- Outer tube at the front of a thermal fogger. The burner's 30 mm exhaust pipe ends inside it, and its jet must draw cooling air along.
- Datum: the tube's rear end, on the common axis.
- The exhaust pipe ends at 810 mm, with a 27 mm bore. A loose support on it, 52 mm across, stands at 770 mm.
- Two liquid nozzles, hexagons of 12 mm across flats, come in from the side at 434 and 490 mm, 2 degrees above and 13 degrees below horizontal. Heat carries them up to 8.6 mm forward.
- Rings with 55.2 mm bores hold the tube at its rear end and at 162 mm; the rest overhangs.
- Hot gas, chemicals, rain.
- 60 a year.

The rings and the loose support leave little choice of diameter: 55 mm outside with a 1.2 mm wall gives a 52.6 mm bore, 0.3 mm clear round the support. Stainless 304 tube is bought in that form, so the part is sawn to length and drilled.

It is 906 mm long and so runs 96 mm past the exhaust pipe. A jet that spreads by about 10 degrees needs some 73 mm to grow from 27 mm to the wall. It then fills the tube and pulls air along.

The nozzles move, so round holes on their cold centres would have to be larger. I set the holes 4.5 mm forward, at 438.5 and 494.5 mm, and make them 25 mm across. The hexagon's corners keep at least 1 mm at the cold end of their travel and about 1.5 mm at the hot end. Polishing finishes the tube and rounds the mouth's rim.

The model, in CadQuery:

```python
"""Muzzle tube. z runs forward along its axis and y is up; its rear end, the datum, lies at z = 320."""

import cadquery as cq

BARREL_X, BARREL_Z = -28, 609
NARROW_D = 80
SLEEVE_TO = 320
MUZZLE_D, MUZZLE_WALL, MUZZLE_TO = 55, 1.2, 1226
NOZZLE_ATS = (754, 810)
NOZZLE_HOLE, NOZZLE_HOLE_ATS = 25, [z + 4.5 for z in NOZZLE_ATS]  # the hot burner carries the nozzles up to 8.6 forward
FEED_X = 62
FEED_ZS = (612, 588)


def radial(axis, z):
    """On the barrel's axis, with z outward toward that feed axis and x to the rear."""
    return cq.Plane(origin=(0, 0, z), xDir=(0, 0, -1), normal=(axis[0], axis[1], 0))


FEED_AXES = [(FEED_X - BARREL_X, z - BARREL_Z) for z in FEED_ZS]
NOZZLE_HOLE_PLANES = [radial(*at) for at in zip(FEED_AXES, NOZZLE_HOLE_ATS)]


def make_muzzle_tube():
    tube = (
        cq.Workplane("XY", origin=(0, 0, SLEEVE_TO))
        .circle(MUZZLE_D / 2)
        .circle(MUZZLE_D / 2 - MUZZLE_WALL)
        .extrude(MUZZLE_TO - SLEEVE_TO)
    )
    for plane in NOZZLE_HOLE_PLANES:
        tube = tube.cut(cq.Workplane(plane).circle(NOZZLE_HOLE / 2).extrude(NARROW_D))
    return tube


result = make_muzzle_tube()
```
